We need the main lengthwise rib of a robot's welded base, two per robot, 300 a year. Measure y aft from the drive axle and height from the base's top face.

The base is 4 mm thick, with mortises 24.2 × 4.2 mm at y ±70. A 12 mm pivot pin crosses the rib at y -120, height 61, with up to 870 N in any direction. A second ear, 32.8 mm outboard of the rib, holds the pin's other end; a web 26 mm high ties it to the rib's outer face at y -131. A rear caster's bridge meets the rib's end at y 147. Cross ribs 48 mm high butt against its inner face at y -121 and 116.

Up to 900 N of payload bears amidships, between the pin and the caster's contact 348 mm behind it. A 6 mm cable crosses at y 0, height 46.5, and moves 6.8 mm up and down. The lift table's underside is at height 54, just inboard. Rib and table together must leave no gap over 10 mm to the belt inside, except round the cable, where a beam outside covers it. Dry, indoor use.

This is a beam on edge with a bearing ear at one end. One laser-cut blank of 4 mm S235 gives both, and it welds to the base.

It runs from y -157 to 147 and is 48 mm high, which leaves 6 mm under the table, too little for a finger. Two tenons, 3.5 mm deep, set its place and stay below the base's far face.

The ear rises to the pin with a 14 mm radius round the 12 mm hole. The pin presses on it with 870 / (12 × 4) = 18 MPa. The program draws the hole at its finished 12 mm. The laser cuts it at 11.5 mm, and it is reamed to size after welding, in line with the ear opposite.

A notch 28 mm wide and 13 mm deep lets the cable pass, with 1.7 mm under its lowest position. That is the weakest section, 35 mm high. With 900 N amidships the bending is 900 × 120 × 228 / 348 = 71 N m, or about 87 MPa without help from the base.

The model, in FreeCAD:

```python
"""Long rib, drawn lying flat: X is y aft from the axle, Y is the height from the base's top face, Z is the thickness.

SKIRT_Z, FLOOR and PIVOT_Z are heights over the ground.
"""

import FreeCAD as App
import Part
from FreeCAD import Vector

SKIRT_Z = 32
FRAME_T = 4
FLOOR = SKIRT_Z + FRAME_T  # top of the base plate
BRIDGE_Y = 212
CASTER_WELL = 122
PIVOT_Y, PIVOT_Z, PIVOT_D, PIVOT_EAR = -120, 97, 12, 14
LUG_TOE = -37
LUG_HEEL = PIVOT_EAR
RIB_H = 48
TENON_L = 24
RIB_TENONS = (-70, 70)
BRIDGE_L = CASTER_WELL + 2 * FRAME_T


def tenons(places):
    h = FRAME_T - 0.5
    return [Part.makeBox(TENON_L, 2 * h, FRAME_T, Vector(u - TENON_L / 2, -h, 0)) for u in places]


def pivot_ear(y):
    h = PIVOT_Z - FLOOR
    toe, heel = Vector(y + LUG_TOE, 0, 0), Vector(y + LUG_HEEL, 0, 0)
    right, left = Vector(y + PIVOT_EAR, h, 0), Vector(y - PIVOT_EAR, h, 0)
    outline = Part.Wire([
        Part.LineSegment(toe, heel).toShape(),
        Part.LineSegment(heel, right).toShape(),
        Part.Arc(right, Vector(y, h + PIVOT_EAR, 0), left).toShape(),
        Part.LineSegment(left, toe).toShape(),
    ])
    ear = Part.Face(outline).extrude(Vector(0, 0, FRAME_T))
    return ear.cut(Part.makeCylinder(PIVOT_D / 2, FRAME_T, Vector(y, h, 0)))


front, rear = PIVOT_Y + LUG_TOE, BRIDGE_Y - BRIDGE_L / 2
rib = Part.makeBox(rear - front, RIB_H, FRAME_T, Vector(front, 0, 0))
rib = rib.multiFuse(tenons(RIB_TENONS) + [pivot_ear(PIVOT_Y)]).removeSplitter()

# way for the cable
cable_way = Part.makeBox(28, 26, FRAME_T, Vector(-14, RIB_H - 13, 0))
corners = [e for e in cable_way.Edges if e.BoundBox.ZLength > FRAME_T / 2]
rib = rib.cut(cable_way.makeFillet(8, corners))

result = rib
Part.show(result)
```
